Sheets of this shape form a motor rotor's core, 50 mm long, which carries the magnets' flux and passes 21.5 N m to the shaft at up to 3000 r/min. About the shaft's axis, the shaft is 34.08 across a knurl, with one keyway 4 wide whose floor is 15.5 from the axis. Ten arc magnets, each spanning 30° with an inner radius of 36.55, are bonded round the core in each of two 25 mm rows, and the second row must sit 3° round from the first. The stator has twelve teeth. The flux in the core hardly changes as it turns, and the motor is sold on price; 20,000 motors a year take 100 sheets each, 2,000,000 in all.

Steady flux means little iron loss, so M400-50A is good enough and costs less than a thinner grade. Two million sheets justify a progressive die, whose pilots keep bore and rim true to each other.

The rim is 73 mm across, which leaves 0.05 mm for glue under the magnets. Ten nibs, 3.6 wide and 0.8 high, stand in the 3.8 mm gaps between magnets and place them.

The 34 mm bore presses on the knurl. A tab 3.9 mm wide runs in the keyway, set 1.5° off a pole's middle. Half the sheets go on turned over, which moves their poles to the other side and makes the 3° between rows with a single shape. Between its rounded tip and the bore, the tab has 0.9 mm of straight flank. If the tabs took all the torque, they would press on the keyway with 21.5 / 0.0165 / (50 x 0.9) = 29 MPa, which is still light for steel.

Five 6 mm holes lie on a 52 mm circle.

CAD program (OpenSCAD, mm):

```openscad
// Rotor lamination.

$fn = 192;

POLES = 10;
ROTOR_D = 80;
CORE_SHEET = 0.5;
MAGNET_T = 3.5;
STAGGER = 3;  // half a cogging period
CORE_D = ROTOR_D - 2 * MAGNET_T;
NIB_W = 3.6;
NIB_H = 0.8;
CORE_HOLES = 5;
CORE_HOLE_D = 6;
CORE_HOLE_CIRCLE = 52;
CORE_BORE = 34;
KEY_W = 4;
KEY_DEEP = 1.5;
KEY_PLAY = 0.1;
KEY_FLOOR = CORE_BORE / 2 - KEY_DEEP;

module rounded_rectangle(size, r) {
    offset(r = r)
        offset(delta = -r)
            square(size, center = true);
}

// The core, with a nib between each two magnets.
module rotor_outline() {
    circle(d = CORE_D);
    for (i = [0 : POLES - 1])
        rotate((i + 0.5) * 360 / POLES)
            translate([CORE_D / 2, 0])
                rounded_rectangle([2 * NIB_H, NIB_W], 0.3);
}

// With its tab half the stagger off a pole's middle.
module rotor_bore() {
    difference() {
        circle(d = CORE_BORE);
        rotate(STAGGER / 2)
            translate([KEY_FLOOR + 2 * KEY_PLAY + KEY_DEEP, 0])
                rounded_rectangle([2 * KEY_DEEP, KEY_W - KEY_PLAY], 0.3);
    }
}

module lamination() {
    linear_extrude(CORE_SHEET)
        difference() {
            rotor_outline();
            rotor_bore();
            for (i = [0 : CORE_HOLES - 1])
                rotate(i * 360 / CORE_HOLES)
                    translate([CORE_HOLE_CIRCLE / 2, 0])
                        circle(d = CORE_HOLE_D);
        }
}

lamination();
```
